In the two-stage planetary hip drive of an exoskeleton, this gear takes 10.5 N m at peak from the first stage's carrier and turns the second stage's three planets, at up to 217 rpm in either direction. The planets have 21 teeth of module 0.8 at 20 degrees, are 8 mm wide, orbit at a radius of 15.6 mm and run in a ring of 60; measured along the axis from their inner face, the carrier is a steel plate from 8.5 to 12.2 mm whose bore can be cut to suit, and thrust washers leave 12.4 mm between them. The motor's shaft passes through the middle in a bush of 8 mm outside diameter and 10 mm length, everything runs in grease, and a year's need is 600.

The centre distance fixes the teeth: 2 x 15.6 / 0.8 - 21 = 18. Each of three contacts carries 10.5 / (3 x 0.0072) = 486 N, which on 8 mm of width is about 250 MPa at the tooth root. Case-hardened 16MnCr5 takes that, and its hard flanks resist wear.

The main choice is to run the same teeth the whole length, 12.2 mm. The first 8 mm mesh with the planets; the last 3.7 mm stand in a matching bore of the carrier as a spline, at only 81 N a tooth. No key, flange or second cutter is needed, and the hob passes straight through.

The bore is 8 mm for the bush and leaves 2.2 mm of steel under the tooth roots. It is ground after hardening. Lead-ins of 0.3 mm at both ends start the bush. The length leaves 0.2 mm of float between the washers.

The part in FreeCAD (millimetres):

```python
"""Sun gear."""

import math
import FreeCAD as App
import Part
from FreeCAD import Vector

LEAD = 0.3  # lead-in of bores and shaft ends
MODULE = 0.8
SUN_TEETH = 18
BACKLASH = 0.06
SUN_L = 12.2
SUN_BUSH = (6, 8, 10)


def polar(radius, angle):
    return Vector(radius * math.cos(math.radians(angle)), radius * math.sin(math.radians(angle)), 0)


def bores(d, z0, z1, lead):
    """Holes from z0 to z1, with a lead-in at either mouth."""
    r = d / 2
    return [
        Part.makeCylinder(r, z1 - z0, Vector(0, 0, z0)),
        Part.makeCone(r + lead[0], r, lead[0], Vector(0, 0, z0)),
        Part.makeCone(r, r + lead[1], lead[1], Vector(0, 0, z1 - lead[1])),
    ]


def spline(points):
    curve = Part.BSplineCurve()
    curve.interpolate(points)
    return curve.toShape()


def gear_outline(teeth, tip, root, thinning):
    """Involute teeth of 20 degrees, one of them on +x."""
    pitch = MODULE * teeth / 2
    base = pitch * math.cos(math.radians(20))

    def involute(r):
        a = math.acos(min(1, base / r))
        return math.degrees(math.tan(a) - a)

    def half(r):
        return math.degrees((math.pi * MODULE / 2 - thinning) / (2 * pitch)) + involute(pitch) - involute(r)

    radii = [max(root, base) + (tip - max(root, base)) * k / 4 for k in range(5)]
    edges = []
    for k in range(teeth):
        at = 360 * k / teeth
        rise = [polar(r, at - half(r)) for r in radii]
        fall = [polar(r, at + half(r)) for r in reversed(radii)]
        foot, heel = polar(root, at - half(root)), polar(root, at + half(root))
        if root < base:
            edges.append(Part.LineSegment(foot, rise[0]).toShape())
        edges.append(spline(rise))
        edges.append(Part.Arc(rise[-1], polar(tip, at), fall[0]).toShape())
        edges.append(spline(fall))
        if root < base:
            edges.append(Part.LineSegment(fall[-1], heel).toShape())
        next_foot = polar(root, at + 360 / teeth - half(root))
        edges.append(Part.Arc(heel, polar(root, at + 180 / teeth), next_foot).toShape())
    return Part.Face(Part.Wire(edges))


def spur(teeth):
    return gear_outline(teeth, MODULE * (teeth / 2 + 1), MODULE * (teeth / 2 - 1.25), BACKLASH)


sun = spur(SUN_TEETH).extrude(Vector(0, 0, SUN_L))
for tool in bores(SUN_BUSH[1], 0, SUN_L, (LEAD, LEAD)):
    sun = sun.cut(tool)

result = sun
Part.show(result)
```
